A six-wheeled serving robot shares its weight between drive wheel and trailing caster through a rocking arm on each side. This is the right one. Datum: ground (z), axle line (y, forwards positive), middle of the wheel housing (x, outboard positive).

- Pivot: 10 mm pin at y = -80, z = 81, in two bushes of 13 mm outside diameter with 1.5 mm flanges, between housing walls 64 mm apart. Travel -3.75 to +5.5 degrees.
- Gear motor: face at x = -30, axle at z = 60; 25 mm boss, four M4 on a 35 mm circle. The motor lies inboard.
- Wheel: 120 mm in diameter, from x = -22 to 8.
- Caster: plate top at z = 66, swivel at x = 0, y = -188; four M5 on a 38 mm square, screwed from below.
- Stop buffer and damper share an M5 screw at y = 44, z = 72, on the inboard side.
- Housing roof underside at z = 146.9; robot's rear wall at y = -233.8.
- Worst load at the tyre: 230 N up with 140 N sideways at the floor.
- Wet floors. 300 a year.

The tyre fills the housing's middle, so only a wall on its inboard side can reach the motor. The arm is therefore a channel, 60 mm wide, over the caster, with its inner wall carried forward as a nose. Both walls hold a bush, which gives the pivot a wide base and leaves 0.5 mm of play at each end.

The nose is weakest where it leaves the channel: 52 mm on the slant, from the bend relief to the sloping top edge. There the tyre's loads twist it with 14.3 N m and bend it with 14.4 N m. In 3.42 mm sheet that makes 70 MPa of shear and 141 MPa of bending, together about 185 MPa against 235. In 3.04 mm it would be about 235, with no margin. The relief ends in a full 10 mm radius, because a sharp notch there would start a crack.

It is laser cut and folded from S235. The bush seats are drilled and reamed after folding. The four holes for the caster's nuts end only 1 mm from the bends, and folding would pull them oval, so they are cut small and drilled out to 6.4 mm after it. Zinc keeps off the wet. Pressed-in nuts take the caster and buffer screws. The motor's screw heads clear the wheel by 2.4 mm.

The model, in build123d:

```python
"""Right rocker arm. A channel over the trailing caster. x = 0 is its middle; y and z are the robot's.
The inner wall is highest where it leaves the channel, over a bend relief that ends in a full round."""

import math
from build123d import *

CLEAR = {3: 3.4, 4: 4.5, 5: 5.5}
CLINCH = {3: (4.2, 6.3, 1.5), 4: (5.4, 7.9, 2), 5: (6.4, 8.7, 2), 6: (8.7, 11, 4)}  # hole, body, height
TRAILING_Y = -188
CASTER_H = 66
CASTER_PITCH = 38
WHEEL_D = 120
AXLE_Z = WHEEL_D / 2
MOTOR_CIRCLE = 35
MOTOR_BOSS = 25
PIVOT_AT = (-80, 81)
BOGIE_T, BOGIE_R = 3.42, 3.4  # the rocker's sheet and its inside bend radius
BOGIE_W, BOGIE_TAIL, BOGIE_FRONT, BOGIE_RELIEF, BOGIE_CORNER = 60, -215, -66, 20, 6
BOGIE_HEEL, OUTER_WALL = [(-185, 82), (-145, 96)], [(BOGIE_FRONT, 96)]
INNER_WALL = [(-105, 141), (-48, 141), (54, 82), (54, 62), (14, 38), (-14, 38), (BOGIE_FRONT + BOGIE_RELIEF, 58)]  # it reaches forward to carry the motor
BUSH_D = 13
BUFFER_AT = (44, 72)
X, Y, Z = Vector(1, 0, 0), Vector(0, 1, 0), Vector(0, 0, 1)
BOTH = (-1, 1)


def facing(point, way):
    return Location(Plane(point, z_dir=way))


def grid(x, y):
    return [(i * x / 2, j * y / 2) for i in BOTH for j in BOTH]


def folded(plane, path, t, r):
    """The section of a bent sheet: one face follows the path, and the metal lies to its left. r is the inside radius."""
    points = [Vector(p) for p in path]
    lefts = [Z.cross(b - a).normalized() for a, b in zip(points, points[1:])]
    with BuildSketch(plane) as section:
        with BuildLine():
            for depth in (0, t):
                end = points[0] + lefts[0] * depth
                for corner, a, b in zip(points[1:], lefts, lefts[1:]):
                    inward = r + t if a.cross(b).Z > 0 else -r
                    centre = corner + (a + b) * (inward / (1 + a.dot(b)))
                    bend = [centre + way * (depth - inward) for way in (a, (a + b).normalized(), b)]
                    Line(end, bend[0])
                    ThreePointArc(*bend)
                    end = bend[2]
                Line(end, points[-1] + lefts[-1] * depth)
            for k in (0, -1):
                Line(points[k], points[k] + lefts[k] * t)
        make_face()
    return section.sketch


def trough(plane, width, height, t, r, down=False):
    """A U section between z = 0 and its height, open upward or downward."""
    w = width / 2
    path = [(w, 0), (w, height), (-w, height), (-w, 0)] if down else [(-w, height), (-w, 0), (w, 0), (w, height)]
    return folded(plane, path, t, r)


MOTOR_SCREW_AT = grid(MOTOR_CIRCLE / math.sqrt(2), MOTOR_CIRCLE / math.sqrt(2))

w, root = BOGIE_W / 2, CASTER_H + BOGIE_T + BOGIE_R + 1
notch = [(BOGIE_FRONT + BOGIE_RELIEF, root)]
with BuildPart() as arm:
    section = Plane((0, BOGIE_FRONT, CASTER_H), x_dir=X, z_dir=-Y)
    extrude(trough(section, BOGIE_W, root - CASTER_H, BOGIE_T, BOGIE_R), BOGIE_FRONT - BOGIE_TAIL)
    for x, corners, relief in ((-w, INNER_WALL, notch), (w - BOGIE_T, OUTER_WALL, [])):
        with BuildSketch(Plane.YZ.offset(x)) as wall:
            Polygon((BOGIE_TAIL, root), *BOGIE_HEEL, *corners, *relief, (BOGIE_FRONT, root), align=None)
            fillet([v for v in wall.vertices() if (round(v.X), round(v.Y)) in BOGIE_HEEL + corners], BOGIE_CORNER)
            if relief:
                with Locations((BOGIE_FRONT + BOGIE_RELIEF / 2, root)):
                    Circle(BOGIE_RELIEF / 2, mode=Mode.SUBTRACT)
        extrude(amount=BOGIE_T, dir=X)
    with Locations(facing((0, *PIVOT_AT), X)):
        Hole(BUSH_D / 2)
    with Locations(facing((0, *BUFFER_AT), X), *[(x, TRAILING_Y + y, CASTER_H) for x, y in grid(CASTER_PITCH, CASTER_PITCH)]):
        Hole(CLINCH[5][0] / 2)
    with Locations(Pos(0, 0, AXLE_Z) * Location(Plane.YZ)):
        Hole(MOTOR_BOSS / 2 + 0.1)
        with Locations(*MOTOR_SCREW_AT):
            Hole(CLEAR[4] / 2)

result = arm.part
```
